A camera of 1.5 kg turns endlessly on this piece, its centre of mass about 100 mm ahead of the face from which all lengths run forward. Two 17 x 26 x 5 bearings start at 5 and 17 mm, a slip ring 12.3 mm thick lies from 2 to 21.5 mm and must be turned by lugs 16 mm across, 3.1 mm wide and 1 mm thick at its rear, its six wires run on forward through this piece, and a fixed gear with a 19.6 mm hole lies from 22.2 to 31.5 mm. The camera's fork has a 56 mm bore with its floor at 35 mm and four M3 threads evenly on a 46 mm circle, the nearest 45 degrees from the gearmotor, and a ring 53.4 to 56 mm across enters that bore to 33 mm; a gearmotor sits against the 35 mm plane, 21 mm off the axis, with a 4 mm pilot, two M1.6 threads 9 mm apart and a 9 mm pinion from 28 to 31 mm. It stays dry; 400 a year.

The slip ring sets the bore at 12.5 mm, which leaves 2.25 mm of wall inside the 17 mm bearings. The load is small beside that: 14.7 N x 78 mm / 341 mm³ = 3.4 MPa at the front bearing.

The journal is ground 0.008 mm under size, so the bearings slide on for service. They are held between a 19 mm shoulder at 22 mm and a circlip groove behind the rear one. The same 19 mm neck passes through the gear's hole.

A 3 mm flange fills the fork's bore and carries the motor. Its rear edge is cut back to make room for the entering ring. The motor's screw heads are sunk, because the pinion runs 1 mm above them.

A slot across the rear end, 3.2 mm wide and 1.2 mm deep, drives the slip ring's lugs.

Journal and flange are turned from stainless 303 in one chucking, so the camera runs true to its bearings.

The part in build123d (millimetres):

```python
"""Spindle."""

from math import cos, radians, sin
from build123d import *

SIDES = (-1, 1)  # right, left
CLEAR = {1.6: 1.8, 2: 2.4, 2.5: 2.9, 3: 3.4, 4: 4.5, 5: 5.5, 6: 6.6}  # ISO 273 medium
CAP_HEAD = {1.6: 3, 2: 3.8, 2.5: 4.5, 3: 5.5, 4: 7, 5: 8.5}  # ISO 4762
SUNK_HEAD = 2.24  # ISO 10642 head, in diameters
LEAD_IN = 0.4
SLIP = 0.04
G5 = 0.008
FINE_MODULE = 0.5
FINE_PINION = 16
ROLL_TEETH = 68
ROLL_MOTOR_Z = FINE_MODULE * (ROLL_TEETH + FINE_PINION) / 2
FLANGE_D = 56
FLANGE_FROM = 32
FLANGE_TO = 35
FLANGE_SCREW_R = 23
PILOT_END = 33
PILOT_BORE = 53.4
ROLL_BEARINGS = (5, 17)
MICRO_SCREW = 4.5
SPINDLE_END = 2
DOWN = (Align.CENTER, Align.CENTER, Align.MAX)
CUT = Mode.SUBTRACT


def under(x=0, y=0, z=0):
    return Pos(x, y, z) * Rot(180, 0, 0)


def circle_of(radius, count, start=0):
    return [(radius * cos(a), radius * sin(a)) for a in (radians(start + 360 * k / count) for k in range(count))]


def drilled(d, depth):
    Cylinder(d / 2, depth, align=DOWN, mode=CUT)


def countersunk(d, depth):
    top = SUNK_HEAD * d / 2
    drilled(CLEAR[d], depth)
    Cone(CLEAR[d] / 2, top, top - CLEAR[d] / 2, align=DOWN, mode=CUT)


def counterbored(d, depth, sunk):
    drilled(CLEAR[d], depth)
    drilled(CAP_HEAD[d] + 0.4, sunk)


def turned(*points, mode=Mode.ADD):
    """Revolves the outline through (radius, z) about z."""
    revolve(Face(Wire.make_polygon([(r, 0, z) for r, z in points])), Axis.Z, mode=mode)


def stepped(start, *steps, bore=False, edge=LEAD_IN):
    """A shaft, or a bore, from z = start through steps (diameter, z at its end); its open corners are chamfered."""
    way = -1 if bore else 1
    radii = [-way * 1000, *(d / 2 for d, _ in steps), -way * 1000]
    points, z0 = [(0, start)], start
    for k, (d, z1) in enumerate(steps):
        r = d / 2
        first, last = (edge and z1 - z0 > 2.4 * edge and way * (r - other) > 2.6 * edge for other in (radii[k], radii[k + 2]))
        points += [(r - way * edge, z0), (r, z0 + edge)] if first else [(r, z0)]
        points += [(r, z1 - edge), (r - way * edge, z1)] if last else [(r, z1)]
        z0 = z1
    turned(*points, (0, z0), mode=CUT if bore else Mode.ADD)


def ring(inner, outer, z0, z1, mode=Mode.ADD):
    turned((inner / 2, z0), (outer / 2, z0), (outer / 2, z1), (inner / 2, z1), mode=mode)


def micro_motor_holes(wall):
    drilled(4, wall)
    with Locations(*[(s * MICRO_SCREW, 0) for s in SIDES]):
        counterbored(1.6, wall, 1.7)


with BuildPart() as spindle:
    stepped(SPINDLE_END, (17 - G5, ROLL_BEARINGS[1] + 5), (19, FLANGE_FROM), (FLANGE_D - SLIP, FLANGE_TO))
    ring(PILOT_BORE - 0.2, FLANGE_D, FLANGE_FROM, PILOT_END + 0.1, CUT)  # room for the back ring's pilot
    ring(16.2, 18, ROLL_BEARINGS[0] - 1.1, ROLL_BEARINGS[0], CUT)  # DIN 471 size 17
    stepped(SPINDLE_END, (12.5, 22), (8.5, FLANGE_TO), bore=True)
    with Locations((0, 0, SPINDLE_END)):
        Box(20, 3.2, 2.4, mode=CUT)  # drives the slip ring by its lugs
    with Locations(*[under(x, y, FLANGE_FROM) for x, y in circle_of(FLANGE_SCREW_R, 4, 45)]):
        countersunk(3, 3)
    with Locations(under(0, ROLL_MOTOR_Z, FLANGE_FROM)):
        micro_motor_holes(3)

result = spindle.part
```
